This plate is the backbone of a small seawater quadcopter; 1,000 are needed a year. Datum: the middle of the four rotors, y aft.

- Motors hang below at (±53.6, ±53.6), each on four M2 screws on a 12 mm circle, set along x and y. Each pulls up with 10.7 N. A spinning 6 mm clip enters the plate at each motor's centre.
- M3 standoffs below: (±15.25, -91.7), (±45, 0), (0, ±35), (0, 83).
- Circuit boards: M3 on a 30.5 mm square.
- Two upright 2.5 mm rails at x ±22.25, with tabs 6 wide and 3.2 deep at y -82 and 37.5, and M3 screws at y -74 and 29.
- Camera mount: 24.1 wide, entering from the nose back to y -66.2; M2 screws at (±12.25, -58.8).
- GPS frame, 22.8 square, dropped in at y 68.
- Battery on top presses with 16 N. Its 20 mm strap runs round the plate and both rails at y -1; a second may be threaded behind it.
- Air must reach the 90 mm propellers.

Everything here meets in one plane, so a flat sheet does the job: 3.5 mm phenolic laminate, routed in outline with all its holes. It takes the 3.2 mm rail tabs without their showing below.

Air decides the outline. Outside the central body, narrow members cross the propellers: main arms 8.5 mm wide on the diagonals, and 6 mm struts from the motor pads to the nose and tail. Shorter 4.7 mm struts reach the side standoffs. An arm is free for 41 mm; alone it would see 10.7 x 41 / (8.5 x 3.5² / 6) = 25 MPa.

A 7 mm hole at each motor clears the spinning clip by 0.5 mm all round. The rail slots are 2.75 mm wide, and their round ends lie beyond the 6 mm tabs, so the square tabs enter without filing. The nose notch is 24.5 mm wide and the GPS opening 23.2 mm square, which gives both printed parts 0.2 mm of play a side. The second strap is 15 mm wide and runs behind the standoff at (0, 35), through two 16 mm slots that end at y 53. One of 20 mm would not pass flat: under the plate only 19.1 mm lie between the rear side of that 5 mm standoff, at y 37.5, and the GPS frame, at y 56.6. The slots give the 15 mm strap 15.5 mm behind the standoff.

CAD program (CadQuery, mm):

```python
"""Top plate."""

import math
import cadquery as cq

DIAGONAL = 151.5
ARM = DIAGONAL / 2 / math.sqrt(2)
ROTORS = {1: (-1, 1, -1, 185), 2: (-1, -1, 1, 234), 3: (1, 1, 1, 96), 4: (1, -1, -1, 248)}
QUARTERS = [(sx, sy) for sx, sy, _, _ in ROTORS.values()]
M3_CLEAR = 3.2
M2_CLEAR = 2.2
ROUTED_PLAY = 0.25
PLATE_T = 3.5
NOSE_X, NOSE_Y, SIDE_X, SPINE_Y, TAIL_Y = 15.25, -91.7, 45, 35, 83
END_POSTS = [(-NOSE_X, NOSE_Y), (NOSE_X, NOSE_Y), (0, TAIL_Y)]
MID_POSTS = [(-SIDE_X, 0), (SIDE_X, 0), (0, -SPINE_Y), (0, SPINE_Y)]
POSTS = END_POSTS + MID_POSTS
CROSS_L = 42
ARM_W, STRUT_W, SIDE_STRUT_W, TAIL_STRUT_ANGLE = 8.5, 6, 4.7, 143.8
MOTOR_PCD, PAD_LOBE, PAD_WAIST_R, PAD_HOLE = 12, 2.8, 7.5, 7
NOTCH_X, NOTCH_Y, TAIL_END, TAIL_CORNER = 12.25, -66, 86.5, 10
STACK_PITCH = 30.5  # flight controller standard 30.5 x 30.5, M3
STACK_POSTS = [(sx * STACK_PITCH / 2, sy * STACK_PITCH / 2) for sx, sy in QUARTERS]
GPS_Y = 68
GPS_POCKET = 23.2
GPS_CORNER = 1.6
EAR_X, EAR_Y = 12.25, -58.8
VENT_TIP, VENT_BASE, VENT_HALF = 6, 11.5, 4.8
RAIL_T = 2.5
RAIL_X = (CROSS_L + RAIL_T) / 2
RAIL_OUT = CROSS_L / 2 + RAIL_T
RAIL_NUTS = (-74, 29)
RAIL_TABS = (-82, 37.5)
TAB_L = 6


def outline(corners):
    """A closed wire from (x, y, radius) corners."""
    points, runs = [cq.Vector(x, y) for x, y, _ in corners], []
    for k, (_, _, radius) in enumerate(corners):
        at = points[k]
        back, on = (points[k - 1] - at).normalized(), (points[(k + 1) % len(points)] - at).normalized()
        half = back.getAngle(on) / 2
        reach = radius / math.tan(half)
        runs.append((at + back * reach, at + (back + on).normalized() * (radius / math.sin(half) - radius), at + on * reach))
    last = runs[0][0]
    path = cq.Workplane("XY").moveTo(last.x, last.y)
    for start, middle, end in runs:
        if (start - last).Length > 1e-6:
            path = path.lineTo(start.x, start.y)
        path = path.threePointArc((middle.x, middle.y), (end.x, end.y))
        last = end
    return path.close()


def flipped(corners):
    return [(-c[0], *c[1:]) for c in reversed(corners)]


def symmetric(half):
    return outline(half + flipped([c for c in half if c[0]]))


def toward(point, angle, distance):
    return point[0] + distance * math.cos(math.radians(angle)), point[1] + distance * math.sin(math.radians(angle))


def edge_line(point, angle, right=0):
    """The line that runs at this angle, so far to the right of the point."""
    return toward(point, angle - 90, right), angle


def meet(first, second, radius):
    """The corner in which two such lines cross."""
    (p, a), (q, b) = first, second
    run = ((q[0] - p[0]) * math.sin(math.radians(b)) - (q[1] - p[1]) * math.cos(math.radians(b))) / math.sin(math.radians(b - a))
    return *toward(p, a, run), radius


def motor_pad(centre, first, last):
    """Corners of a motor pad between two struts: three lobes with waists between them."""
    lobes = [toward(centre, a, MOTOR_PCD / 2) for a in (-90, 0, 90)]
    sides = [edge_line(lobes[k], a, PAD_LOBE) for k, a in ((0, -12), (0, 68), (1, 22), (1, 158), (2, 112), (2, 192))]
    lines = [first, *sides, last]
    return [meet(a, b, r) for a, b, r in zip(lines, lines[1:], (2, PAD_LOBE, PAD_WAIST_R, PAD_LOBE, PAD_WAIST_R, PAD_LOBE, 2))]


front, rear, side, nose = (ARM, -ARM), (ARM, ARM), (SIDE_X, 0), (NOSE_X, NOSE_Y)
tine, tail_root = STRUT_W / 2, (TAIL_CORNER, TAIL_END)
nose_strut, tail_strut = edge_line(nose, 45, tine), edge_line(tail_root, TAIL_STRUT_ANGLE)
front_arm, rear_arm = edge_line(front, 135, ARM_W / 2), edge_line(rear, 45, ARM_W / 2)
side_struts = edge_line(side, 45, tine), edge_line(side, 135, tine)
rim = [(NOTCH_X, NOTCH_Y, 2), meet(edge_line(nose, -90, tine), nose_strut, tine), *motor_pad(front, nose_strut, front_arm),
       meet(front_arm, side_struts[0], 5), meet(*side_struts, tine), meet(side_struts[1], rear_arm, 5),
       *motor_pad(rear, rear_arm, tail_strut), (*tail_root, 4)]
front_arm, rear_arm = edge_line(front, 135, -ARM_W / 2), edge_line(rear, 45, -ARM_W / 2)
nose_strut, tail_strut = edge_line(nose, 45, -tine), edge_line(tail_root, TAIL_STRUT_ANGLE, -STRUT_W)
upright = lambda x: edge_line((x, 0), 90)
side_struts = edge_line(side, 45, tine - SIDE_STRUT_W), edge_line(side, 135, tine - SIDE_STRUT_W)
windows = [
    [meet(front_arm, nose_strut, 7), meet(nose_strut, upright(27), 1.5), (27, -68, 3), (15, -53.5, 3), (15, -27, 2), meet(front_arm, edge_line((0, -27), 0), 2)],
    [meet(rear_arm, tail_strut, 5), meet(tail_strut, upright(16.5), 1.6), (16.5, 57.5, 2), (21, 53, 2), (21, 46, 2), (26, 42, 2), meet(rear_arm, upright(26), 1.5)],
    [meet(*side_struts, 1.2), meet(side_struts[0], upright(RAIL_OUT), 1.5), meet(side_struts[1], upright(RAIL_OUT), 1.5)],
    [(4, 26.5, 1.2), (9.5, 24, 1.2), (9.5, 36.5, 1.2), (4, 35.5, 1.2)],
    [(4, -26.5, 1.2), (9.5, -24, 1.2), (9.5, -36.5, 1.2), (4, -35.5, 1.2)],
]

plate = symmetric(rim).extrude(PLATE_T)
for window in windows:
    plate = plate.cut(outline(window).extrude(PLATE_T)).cut(outline(flipped(window)).extrude(PLATE_T))
for way in (-1, 1):
    plate = plate.cut(symmetric([(0, way * 39.8, 20), (8.5, way * 41.8, 1.5), (8.5, way * 51.5, 1.5)]).extrude(PLATE_T))
vent = outline([(VENT_TIP, 0, 1.1), (VENT_BASE, -VENT_HALF, 1.1), (VENT_BASE, VENT_HALF, 1.1)]).extrude(PLATE_T)
for k in range(4):
    plate = plate.cut(vent.rotate((0, 0, 0), (0, 0, 1), 90 * k))
gps_pocket = (
    cq.Workplane("XY")
    .box(GPS_POCKET, GPS_POCKET, PLATE_T, centered=(True, True, False))
    .edges("|Z")
    .fillet(GPS_CORNER)
    .translate((0, GPS_Y, 0))
)
plate = plate.cut(gps_pocket)

motors = [(sx * ARM, sy * ARM) for sx, sy in QUARTERS]
result = (
    plate
    .pushPoints([(-16.7, 45), (16.7, 45)])  # for a second strap, 15 wide, behind the spine standoff
    .slot2D(16, 2.6, 90)
    .cutBlind(PLATE_T)
    .pushPoints([(s * RAIL_X, y) for s in (-1, 1) for y in RAIL_TABS])
    .slot2D(TAB_L + RAIL_T + ROUTED_PLAY, RAIL_T + ROUTED_PLAY, 90)
    .cutBlind(PLATE_T)
    .pushPoints(POSTS + STACK_POSTS + [(s * RAIL_X, y) for s in (-1, 1) for y in RAIL_NUTS])
    .circle(M3_CLEAR / 2)
    .cutBlind(PLATE_T)
    .pushPoints([(-EAR_X, EAR_Y), (EAR_X, EAR_Y)])
    .circle(M2_CLEAR / 2)
    .cutBlind(PLATE_T)
    .pushPoints(motors)
    .circle(PAD_HOLE / 2)
    .cutBlind(PLATE_T)
    .pushPoints([toward(motor, 90 * k, MOTOR_PCD / 2) for motor in motors for k in range(4)])
    .circle(M2_CLEAR / 2)
    .cutBlind(PLATE_T)
)
```
